- Lower half of a watertight pod that holds two pump motors in a pool cleaner.
- Datum: the joint plane and the pod's middle; depths count down.
- Upper half: a flange of 39 radius about a spine from x -75 to 75.
- M3 bolts at (±116, 0), (±75.5, ±41) and (±22.5, ±41).
- 3.5 screws that hang the pod come from below at (±106.5, ±30.5) and (±49, 42.5).
- Motors: 36 diameter, at x ±52, down to 62.5 with their tags; wires leave below.
- One M12 × 1.5 cable gland at (0, 24), with a 24 flange.
- A slack filter bag lies from 77 down under the motors, from about 60 between them and from about 33 beside the pod.
- 39 kPa outside, chlorinated water.
- 5,000 a year.

Only the motors need depth, so the cover is a shallow pan, 14 mm deep, with two cups that reach 76 mm. That stays off the bag and leaves 11 mm under the tags for the wires to turn. A trough between the cups carries the wires across.

Walls are 2.5 to 2.9 mm. The largest flat, a cup's floor of about 49 mm, sees 0.75 × 0.039 × 24.5² / 2.5² = 2.8 MPa at depth.

The joint carries a groove 2.6 mm wide and 1.55 mm deep for a 2 mm O-ring, squeezed by 0.45 mm. Ten bolt lugs stand close outside it. Each has a hexagonal pocket that holds its nut while the bolt is turned from above. Six more lugs have recesses for the hanging screws' heads.

The part is moulded in PC-ABS, which is tough and holds a flat joint. The cups taper by nearly 2 degrees for release, and a 2 mm radius blends them into the pan.

CAD program (CadQuery, mm):

```python
"""Pump cover. Z points up, and the joint plane lies at z = 164."""

from math import atan2, cos, degrees, dist, radians, sin, sqrt, tan
import cadquery as cq

WALL, DRAFT = 2.5, 0.7
ROOT = 1.2  # the radius in an inside corner between two walls
CLEAR = {2.9: 3.3, 3: 3.4, 3.5: 3.9, 4.2: 4.6}
GLAND_HOLE = 12.3
GROOVE_W = 2.6
GROOVE_DEEP = 1.55
POD_HALF = 75
POD_R = 36
POD_FACE = 150
POD_JOINT = 164
CUP_X, CUP_LOW, BRIDGE_LOW, POD_GLAND, POD_BLEND = 52, 88, 118, (0, 24), 2
POD_BOLTS = [(-116, 0), (116, 0), *((x, y) for x in (-75.5, -22.5, 22.5, 75.5) for y in (-41, 41))]
POD_SCREWS = [*((x, y) for x in (-106.5, 106.5) for y in (-30.5, 30.5)), (-49, 42.5), (49, 42.5)]


def polar(radius, angle, centre=(0, 0)):
    return (centre[0] + radius * cos(radians(angle)), centre[1] + radius * sin(radians(angle)))


def slot(a, b, radius):
    return (
        cq.Workplane("XY")
        .center((a[0] + b[0]) / 2, (a[1] + b[1]) / 2)
        .slot2D(dist(a, b) + 2 * radius, 2 * radius, degrees(atan2(b[1] - a[1], b[0] - a[0])))
    )


def drafted(sketch, z0, z1, draft=DRAFT, edge=0):
    """The sketch at z0, drawn in by the draft on its way down to z1; edge rounds the far end."""
    solid = sketch.extrude(z0 - z1, taper=draft)
    if edge:
        solid = solid.faces(">Z").edges().fillet(edge)
    return solid.mirror("XY").translate((0, 0, z0))


def pod_outline(radius):
    return cq.Workplane("XY").slot2D(2 * (POD_HALF + radius), 2 * radius)


def pod_lugs(places, radius):
    """Lugs that run in to the pod's wall."""
    def foot(x, y):
        spine = min(max(x, -POD_HALF), POD_HALF)
        return polar(POD_R + 1, degrees(atan2(y, x - spine)), (spine, 0))

    return [slot(p, foot(*p), radius) for p in places]


def pod_cups(wall):
    top = POD_FACE + 1 + wall
    cup = (
        cq.Workplane("XZ")
        .polyline([(0, top), (29 - wall, top), (27 - wall, CUP_LOW + wall), (0, CUP_LOW + wall)])
        .close()
        .revolve(360, (0, 0, 0), (0, 1, 0))
        .faces("<Z").edges().fillet(4 - wall)
        .translate((CUP_X, 0, 0))
    )
    bridge = drafted(cq.Workplane("XY").rect(2 * CUP_X, 2 * (11.8 - wall)), top, BRIDGE_LOW + wall, 2, 4 - wall)
    return cup.union(bridge).union(cup.rotate((0, 0, 0), (0, 0, 1), 180))


lug = POD_JOINT - 6
cover = (
    drafted(pod_outline(POD_R + 0.2), POD_JOINT, POD_FACE, edge=1)
    .union(drafted(pod_outline(POD_R + 3), POD_JOINT, POD_JOINT - 4))
    .union(pod_cups(0))
)
# the blend where the cups and the bridge meet the pod's face
cover = cover.edges(
    cq.selectors.BoxSelector((-85, -32, POD_FACE - 0.1), (85, 32, POD_FACE + 0.1), boundingbox=True)
).fillet(POD_BLEND)

# The low ring round the gland's flange, on a face that looks down; at a wall it swells up to the root.
ring_low, ring_root = POD_FACE - 0.8, POD_JOINT - 4
ring_h = ring_root - ring_low
ring = cq.Solid.makeCone(
    26.8 / 2, 26.8 / 2 + ring_h * tan(radians(DRAFT)), ring_h, cq.Vector(*POD_GLAND, ring_low), cq.Vector(0, 0, 1)
)
seat = cq.Solid.makeCone(
    24.2 / 2 + 3 * tan(radians(DRAFT)), 24.2 / 2, 3, cq.Vector(*POD_GLAND, POD_FACE - 3), cq.Vector(0, 0, 1)
)
cover = cover.union(cq.Workplane(obj=ring)).cut(cq.Workplane(obj=seat))

for s in (*pod_lugs(POD_BOLTS, 4.8), *pod_lugs(POD_SCREWS, 5.3)):
    cover = cover.union(drafted(s, POD_JOINT, lug))

cover = cover.cut(drafted(pod_outline(POD_R - WALL - 0.2), POD_JOINT, POD_FACE + WALL, edge=ROOT)).cut(pod_cups(WALL))

groove = (
    pod_outline(POD_R + GROOVE_W / 2).extrude(GROOVE_DEEP)
    .cut(pod_outline(POD_R - GROOVE_W / 2).extrude(GROOVE_DEEP))
    .translate((0, 0, POD_JOINT - GROOVE_DEEP))
)
cover = cover.cut(groove)

bolts = cq.Workplane("XY", origin=(0, 0, lug)).pushPoints(POD_BOLTS)
cover = cover.cut(bolts.polygon(6, 2 * 5.7 / sqrt(3)).extrude(2.4))
bolts = cq.Workplane("XY", origin=(0, 0, lug)).pushPoints(POD_BOLTS)
cover = cover.cut(bolts.circle(CLEAR[3] / 2).extrude(POD_JOINT - lug))

screws = cq.Workplane("XY", origin=(0, 0, lug)).pushPoints(POD_SCREWS)
cover = cover.cut(screws.circle(7.4 / 2).extrude(3))
screws = cq.Workplane("XY", origin=(0, 0, lug)).pushPoints(POD_SCREWS)
cover = cover.cut(screws.circle(CLEAR[3.5] / 2).extrude(POD_JOINT - lug))

cover = cover.cut(cq.Workplane("XY", origin=(*POD_GLAND, POD_FACE)).circle(GLAND_HOLE / 2).extrude(WALL))

result = cover
```
